- What it does: ends a link of a tracked stretcher's folding frame, so that the link can turn round the nose of the drive housing.
- It holds a wrapped composite bush: 55 mm outside, 20 mm long, 50 mm bore, pressed in with about 0.05 mm.
- The link is 20 mm square steel tube; its centre line meets the bush's axis at a right angle. The bush goes in last.
- Measured from the machine's middle plane, the link lies between 148 and 168 mm. Screw heads end at 145.4 mm on the inner side, and the wheel starts at 193 mm.
- Radial load up to 3,300 N; it turns about 113 degrees, only when folding.
- Mud, water, washing down.
- 120 a year.

The bush needs a round, stiff seat, and the link needs something to weld to. A turned ring of S355 gives both.

It is 20 mm long, the same as bush and link, so nothing stands toward the screw heads on one side or the wheel on the other. The bore is 55 mm and the outside 64 mm, a wall of 4.5 mm. In plain tension the load asks for little: 3,300 N / (2 x 4.5 x 20) mm² = 18 MPa.

Welding a link to one side pulls such a thin ring out of round, by more than the 0.05 mm press fit can take. The ring is therefore turned with a smaller bore and bored to 55 mm after welding. Small lead-ins on the edges start the bush straight.

The model, in CadQuery:

```python
"""Drive eye, as bored after welding. Z is the bush's axis and points outward; z = 0 is the inner face, 148 mm from the machine's middle plane."""

import cadquery as cq

LONG_TUBE = (20, 2.5, 3)
LAYER = LONG_TUBE[0]
DRIVE_EYE_D = 64
DRIVE_BUSH = (50, 55, LAYER)


def make_ring(outside, bore, length, edge=0.5):
    """A turned ring with a lead-in on every edge."""
    return (
        cq.Workplane("XY")
        .circle(outside / 2)
        .circle(bore / 2)
        .extrude(length)
        .edges("%CIRCLE")
        .chamfer(edge)
    )


result = make_ring(DRIVE_EYE_D, DRIVE_BUSH[1], LAYER)
```
